We use six of these pins in every conveyor drum motor, 120,000 a year. Each holds one acetal planet of the last gear stage on a standing aluminium carrier, for the drum's whole life of 20,000 h in oil.

Heights count from the carrier's boss. Below it is a reamed hole, 7 mm across and 12 mm deep, open at both ends. The planet reaches from 0.2 to 24.2 mm and is bored 8.2 mm. Its far end has a recess 11.4 mm across and 2 mm deep, so its bore is 22 mm long. Another carrier turns past at 25.7 mm.

The planet turns at about 140 rpm. It must not come off, and needs a little end play. In a jam its two meshes push the pin sideways with 244 N each, 488 N together, centred 12.2 mm up. The pin gets no other support than the carrier.

Held at one end only, the pin bends most where it enters the boss: 488 N x 12.2 mm = 5,950 Nmm. On a 7 mm tail, with a section modulus of 34 mm³, that is 175 MPa, low for this steel.

At 120,000 a year I cold head it from 16MnCr5 and extrude the tail. Then it is knurled and case hardened, and the running length is ground to 8 mm, so the acetal turns on a hard, smooth face.

The hole has no floor to stop the pin. The step from 8 to 7 mm does so instead: it lands on the boss and sets the height of the head. The running length of 22.4 mm leaves the planet 0.4 mm of end play. The tail is 11 mm long, stays inside the hole, and is pressed in 0.05 mm tight over its knurl.

The head, 11 mm across and 1.5 mm thick, keeps the planet on. It lies wholly in the planet's recess, so the carrier beyond can't touch it.

The part in FreeCAD (millimetres):

```python
"""Last planet pin."""

import FreeCAD as App
import Part
from FreeCAD import Vector

LAST_W = 24
LAST_PIN_D = 8
LAST_TAIL_D = 7
PIN_HEAD = 1.5
PIN_SUNK = 2
PIN_PRESS = 0.05
RUN = 0.2
FIXED_H = 12


def revolved(*corners):
    """A solid about z, from its section's corners: (r, z)."""
    points = [Vector(r, 0, z) for r, z in corners]
    section = Part.Face(Part.makePolygon(points + points[:1]))
    return section.revolve(Vector(0, 0, 0), Vector(0, 0, 1), 360)


def pin_outline(d, hub, tail_d, tail):
    """Corners of a planet pin, with z = 0 on its carrier's boss: the knurled tail, the length that the planet runs on, and the head that keeps it."""
    knurl, run, head = (tail_d + PIN_PRESS) / 2, hub + 2 * RUN, d / 2 + PIN_HEAD
    return [(0, -tail), (knurl - 0.4, -tail), (knurl, 1 - tail), (knurl, 0), (d / 2, 0), (d / 2, run), (head, run),
            (head, run + PIN_HEAD - 0.4), (head - 0.4, run + PIN_HEAD), (0, run + PIN_HEAD)]


LAST_PLANET_PIN = pin_outline(LAST_PIN_D, LAST_W - PIN_SUNK, LAST_TAIL_D, FIXED_H - 1)

result = revolved(*LAST_PLANET_PIN)
Part.show(result)
```
